Each finger of a prosthetic hand hinges on this part, 1,200 a year, which shows on the back of the hand and takes about 380 N toward the wrist at the hinge, or twice that when only two fingers carry. From the hinge axis, the chassis lies 11.8 mm below, with two M2 screws 14.8 mm behind and 5.2 mm to each side; the drive's end face is 19 mm behind, with a 7.97 x 1.5 mm spigot 7 mm below, through which slides a 6.45 mm push rod whose 3 mm wide link can swing out toward the palm; and a 10 mm motor ends 13 mm behind, centred 2.4 mm above. The finger's fork, 10.6 mm wide inside, turns 90 degrees on a bush 4.5 mm across and 10.35 mm long, a 1.5 mm thick rod is held by a 2 mm dowel pin 4.5 mm ahead and 3.3 mm above, 1.5 mm off centre, and neighbours stand 16 mm apart.

The domed back and the hollow round the motor would take long milling, so at 1,200 a year I cast the part in A356 by lost wax. Only the mating faces, the bores, the threads and the link's slot are machined.

The lug is 10.2 mm wide, so the bush stands out slightly and takes the rub of the fork. A pocket 2.1 mm wide holds the rod in place for its pin.

The force at the hinge bends the lug back toward the motor. Two gussets, each 1.9 mm thick, pass on both sides of the motor's end and tie the lug to a block 14.6 mm wide. The screw threads run 6 mm up into the block under them.

The push rod slides in a 6.6 mm bore, whose guide runs up into the lug. On the palm side the guide is slotted 3.8 mm wide, so that the link can swing out.

CAD program (CadQuery, mm):

```python
"""Knuckle."""

import math
import cadquery as cq

LUG_W = 10.2
BUSH_D = 4.5
PIN_TIGHT = 1.98
ROD_ROOT = (5.6, 36)
ROD_T = 1.5
ROD_Y = -1.5
PIN_BOSS_R = 2.6
DOME_Z, DOME_R, DOME_BACK, DOME_FRONT, DOME_CROWN = 4.3, 6, -10.5, 7, -1.5
BLOCK_W, BLOCK_FRONT, BLOCK_BACK, GUIDE_FRONT, GUIDE_D = 14.6, -10, -12.5, -8.6, 9.2
SADDLE_W, SADDLE_R, GUSSET_CHAMFER, NECK_R = 10.8, 4.5, 5, 0.8  # a gusset on each side of the motor ties the knuckle's lug to its block
LINK_WAY_W, LINK_WAY_BACK = 3.8, -13  # the guide is slotted on the palm side: the link swings out here when a knock folds the finger
POCKET_W, POCKET_BACK, POCKET_TOP = ROD_T + 0.6, 1.2, 6.2  # this slot in the knuckle places the rod for its pin
SCREW_Z, FOOT_Z, BARREL_TOP = -7, -11.8, -2.8
HOUSING_FRONT = -19
SPIGOT_D = 8
SPIGOT_L = 1.5
BORE_D = 6.5
FOOT_SCREW_Y = 5.2
KNUCKLE_SCREW_X = -14.8
KNUCKLE_THREAD, KNUCKLE_DRILLED = 6, 7.3  # the knuckle's screw holes end under its gussets


def polar(r, angle, origin=(0, 0)):
    return origin[0] + r * math.cos(math.radians(angle)), origin[1] + r * math.sin(math.radians(angle))


def heading(a, b):
    return math.degrees(math.atan2(b[1] - a[1], b[0] - a[0]))


def span(x0, x1, y0, y1, z0, z1):
    return cq.Workplane("XY", origin=(x0, y0, z0)).box(x1 - x0, y1 - y0, z1 - z0, centered=False)


def rod_x(d, x0, x1, y=0, z=0):
    return cq.Workplane("YZ", origin=(x0, y, z)).circle(d / 2).extrude(x1 - x0)


def rod_y(d, centre):
    return cq.Workplane("XZ", origin=(centre[0], 0, centre[1])).circle(d / 2).extrude(20, both=True)


def turned(*profile):
    """A solid of revolution about Z from (diameter, z) corners."""
    return cq.Workplane("XZ").polyline([(d / 2, z) for d, z in profile]).close().revolve(360, (0, 0), (0, 1))


def lever(workplane, a, ra, b, rb):
    """The outline of two circles joined by their tangents."""
    way, spread = heading(a, b), math.degrees(math.acos((ra - rb) / math.dist(a, b)))
    p, q, r, s = polar(ra, way + spread, a), polar(ra, way - spread, a), polar(rb, way - spread, b), polar(rb, way + spread, b)
    return (
        workplane.moveTo(*p)
        .threePointArc(polar(ra, way + 180, a), q)
        .lineTo(*r)
        .threePointArc(polar(rb, way, b), s)
        .close()
    )


def knuckle_pocket():
    return (
        span(POCKET_BACK, POCKET_BACK + 40, ROD_Y - POCKET_W / 2, ROD_Y + POCKET_W / 2, POCKET_TOP - 12, POCKET_TOP)
        .edges("|X").fillet(0.6)
        .faces("<X").edges().fillet(0.5)
    )


def motor_saddle():
    """The room for the motor's end between the knuckle's gussets."""
    return (
        span(BLOCK_BACK - 40, BLOCK_BACK, -SADDLE_W / 2, SADDLE_W / 2, BARREL_TOP, BARREL_TOP + 14)
        .edges("|X").fillet(SADDLE_R)
        .faces(">X").edges().fillet(NECK_R)
    )


def knuckle_casting():
    dome = (
        cq.Workplane("XY", origin=(0, 0, DOME_Z))
        .spline(
            [(DOME_BACK, 0), (DOME_BACK + 3, 4.4), (DOME_CROWN, DOME_R), (DOME_FRONT, 4.2)],
            tangents=[(0, 1), (1, -0.6)],
        )
        .lineTo(DOME_FRONT, 0)
        .close()
        .revolve(180, (0, 0), (1, 0))
    )
    # lug for the pivot and the rod's pin
    lug = lever(cq.Workplane("XZ"), (0, 0), 3.5, polar(*ROD_ROOT), PIN_BOSS_R).extrude(LUG_W / 2, both=True)
    web = (
        cq.Workplane("XZ")
        .polyline([(BLOCK_FRONT, -3), (0, -3.5), (4, DOME_Z), (BLOCK_FRONT, DOME_Z)])
        .close()
        .extrude(LUG_W / 2, both=True)
    )
    casting = dome.union(lug.union(web))
    for y in (LUG_W / 2, -LUG_W / 2 - 5):
        casting = casting.cut(span(BLOCK_FRONT, 9, y, y + 5, -9, 12))
    block = (
        span(HOUSING_FRONT, BLOCK_FRONT, -BLOCK_W / 2, BLOCK_W / 2, FOOT_Z, DOME_Z)
        .edges("<X and >Z").chamfer(GUSSET_CHAMFER)
    )
    # the push rod's guide runs up into the lug
    guide = lever(
        cq.Workplane("YZ", origin=(BLOCK_FRONT, 0, 0)), (0, SCREW_Z), GUIDE_D / 2, (0, BARREL_TOP), GUIDE_D / 2
    ).extrude(GUIDE_FRONT - BLOCK_FRONT)
    return (
        casting.union(block)
        .union(guide)
        .edges("|Y")
        .edges(cq.selectors.NearestToPointSelector((GUIDE_FRONT, 0, BARREL_TOP)))
        .fillet(NECK_R)
        .cut(knuckle_pocket())
        .cut(motor_saddle())
    )


knuckle = (
    knuckle_casting()
    .cut(rod_x(BORE_D + 0.1, HOUSING_FRONT, GUIDE_FRONT + NECK_R, z=SCREW_Z))
    .cut(rod_y(BUSH_D, (0, 0)))
    .cut(rod_y(PIN_TIGHT, polar(*ROD_ROOT)))
    .cut(rod_x(SPIGOT_D, HOUSING_FRONT, HOUSING_FRONT + SPIGOT_L + 0.2, z=SCREW_Z))
    .cut(span(HOUSING_FRONT, HOUSING_FRONT + SPIGOT_L + 0.2, -2.2, 2.2, SCREW_Z, 0))
)
screw_hole = turned((0, 0), (2, 0), (2, KNUCKLE_THREAD), (1.6, KNUCKLE_THREAD), (1.6, KNUCKLE_DRILLED - 0.3), (0, KNUCKLE_DRILLED))
for y in (-FOOT_SCREW_Y, FOOT_SCREW_Y):
    knuckle = knuckle.cut(screw_hole.translate((KNUCKLE_SCREW_X, y, FOOT_Z)))
link_way = (
    cq.Workplane("XY", origin=(GUIDE_FRONT, 0, FOOT_Z))
    .slot2D(2 * (GUIDE_FRONT - LINK_WAY_BACK), LINK_WAY_W)
    .extrude(SCREW_Z - FOOT_Z)
)

result = knuckle.cut(link_way)
```
